- Carries the post of a safety light barrier behind a machine, and the last post of the fence beside it. One stands at each end of the barrier; both ends should use the same part.
- Datum: the barrier post's middle in y, and 55 mm inside its outer face in x; +x points away from the other post.
- Barrier post: 110 mm wide in y, from x = -45 to 55, with gussets that reach 185 mm to either side in y.
- Fence post: 80 mm square, centred on x = 115. Its middle is at y = 90 at one end of the barrier and at y = -30 at the other.
- Someone may bump into the post with 1 kN at 1.1 m height, and the light beams must keep their aim.
- Concrete floor, 200 mm thick.
- 40 a year.

Two posts on one plate can't drift apart, so the gap between barrier and fence stays as it was set. The plate has to suit both ends, so it leaves room for the fence post in either place: it runs out to x = 170, 15 mm past the post, and to x = -135 on the other side.

In y it reaches 240 mm each way, which puts the anchors at y = ±190, just beyond the gussets, where a socket gets at them. Four M16 anchors at x = ±95 hold it. A bump makes 1.1 kN m. Toward -x the plate tips about its edge, 230 mm from the far pair of anchors, and pulls each with about 2.4 kN.

Laser-cut S235, 20 mm thick, keeps the foot from flexing and the beams on target. Both posts are welded on. The anchor holes are 17.5 mm, which leaves some play to aim the post before tightening.

The model, in CadQuery:

```python
"""Barrier foot."""

import cadquery as cq

CLEAR = {3: 3.4, 4: 4.5, 5: 5.5, 6: 6.6, 8: 9, 10: 11, 12: 13.5, 16: 17.5, 20: 22}  # ISO 273, medium


def grid(us, vs):
    return [(u, v) for u in us for v in vs]


def both(size):
    return (-size, size)


FLOOR_T = 20  # every plate that lies on the floor
BARRIER_ANCHORS = grid(both(95), both(190))

result = (
    cq.Workplane("XY", origin=(0, 0, -FLOOR_T / 2))
    .center((170 - 135) / 2, 0)
    .rect(135 + 170, 2 * 240)  # its outer side carries the fence's last post
    .extrude(FLOOR_T)
    .edges("|Z")
    .fillet(10)
    .faces(">Z")
    .workplane(origin=(0, 0, 0))
    .pushPoints(BARRIER_ANCHORS)
    .hole(CLEAR[16])
)
```
